The steered drive unit of a small tow tractor hangs from a steel shelf. One of these parts holds the shelf up on each side. Sizes are from the steering axis and from the top of the chassis floor plate.

- Carry the shelf's underside at 224 mm, with three M12 bolts 272 mm out from the axis and 115 mm apart.
- Stand on the floor plate, which has a round well of 175 mm radius.
- Stay clear of the steering gear and its guard, which reach 216 mm out under the shelf. The side wall is at 385 mm, and the shelf is 330 mm long.
- Bear 2,700 N upward at the bolts and 800 N sideways at the shelf, both at once.
- Let a hand with a spanner through to the gearbox, about 90 mm above the floor plate.
- Humid air and wet leaves.
- 120 a year.

The bolts lie 56 mm further out than the steering gear, so the shape is a web with a flange turned outward. One bend in 7.94 mm S235 plate gives both, laser-cut and without a weld between them. The web's inner face is at 222 mm, 6 mm clear of the gear. The flange runs out to 295 mm, and its nuts are reached from outside.

The web is 300 mm long, to spread the load on the floor plate. A hand hole of 160 x 100 mm with 25 mm corners leaves 140 mm of width, the weakest section. If the flange could tilt freely, that section would bear (2,700 x 46 + 800 x 159) / 1,471 = 171 MPa, below the steel's 235 MPa. The stiff shelf lowers this further. The bend has an inside radius of 10 mm. The laser leaves the hand hole with sharp edges, which can cut the hand that reaches through. They are broken by 0.3 mm on both faces after laser cutting, before the plate is bent. The part is powder coated after it is welded to the floor plate.

CAD program (FreeCAD, mm):

```python
"""Upright, the one on the +x side. The steering axis is at x = y = 0; z is measured from the ground, 139.7 below the top of the floor plate."""

import FreeCAD as App
import Part
from FreeCAD import Vector

PLATE = 7.94
SLAB = 12.7
BEND = {PLATE: 10}  # inside bend radius of each gauge
EDGE_BREAK = 0.3  # on both faces, round the hole that a hand passes
CLEAR = {3: 3.4, 4: 4.5, 5: 5.5, 6: 6.6, 8: 9, 10: 11, 12: 13.5}  # clearance holes
DOWN = Vector(0, 0, -1)
SIDES = (-1, 1)

SKIRT_Z = 127
BASE_Z = SKIRT_Z + SLAB
UPRIGHT_X = 222
UPRIGHT_L = 300
SHELF_HALF = 295
SHELF_BOLTS = [(s * 272, y) for s in SIDES for y in (-115, 0, 115)]
LID_Z = 310
RING_H = 22
SLEW_B = 35
SLEW_Z, RECESS = LID_Z + RING_H, 3
SHELF_Z = SLEW_Z + SLEW_B - RECESS


def bend(shape, x, z, radius):
    """Round the edge along y that passes through (x, z)."""
    edges = [e for e in shape.Edges if e.CenterOfMass.distanceToPoint(Vector(x, 0, z)) < 0.01]
    return shape.makeFillet(radius, edges)


def make_upright():
    inner_x, inner_z = UPRIGHT_X + PLATE, SHELF_Z - PLATE
    corners = [
        (SHELF_HALF, SHELF_Z),
        (UPRIGHT_X, SHELF_Z),
        (UPRIGHT_X, BASE_Z),
        (inner_x, BASE_Z),
        (inner_x, inner_z),
        (SHELF_HALF, inner_z),
    ]
    points = [Vector(x, -UPRIGHT_L / 2, z) for x, z in corners]
    section = Part.Face(Part.makePolygon(points + points[:1]))
    upright = section.extrude(Vector(0, UPRIGHT_L, 0))
    upright = bend(upright, UPRIGHT_X, SHELF_Z, BEND[PLATE] + PLATE)
    upright = bend(upright, inner_x, inner_z, BEND[PLATE])

    # hand hole to the gearbox's screws
    width, height, hole_z = 160, 100, BASE_Z + 90
    opening = Part.makeBox(PLATE + 2, width, height, Vector(UPRIGHT_X - 1, -width / 2, hole_z - height / 2))
    opening = opening.makeFillet(25, [e for e in opening.Edges if e.BoundBox.XLength > PLATE])
    upright = upright.cut(opening)
    rim = [
        e for e in upright.Edges
        if e.BoundBox.XLength < PLATE / 2
        and abs(e.CenterOfMass.y) < width / 2 + 1
        and abs(e.CenterOfMass.z - hole_z) < height / 2 + 1
    ]
    upright = upright.makeChamfer(EDGE_BREAK, rim)  # before bending

    bolts = [Part.makeCylinder(CLEAR[12] / 2, PLATE + 2, Vector(x, y, SHELF_Z + 1), DOWN) for x, y in SHELF_BOLTS[3:]]
    return upright.cut(bolts)


result = make_upright()
Part.show(result)
```
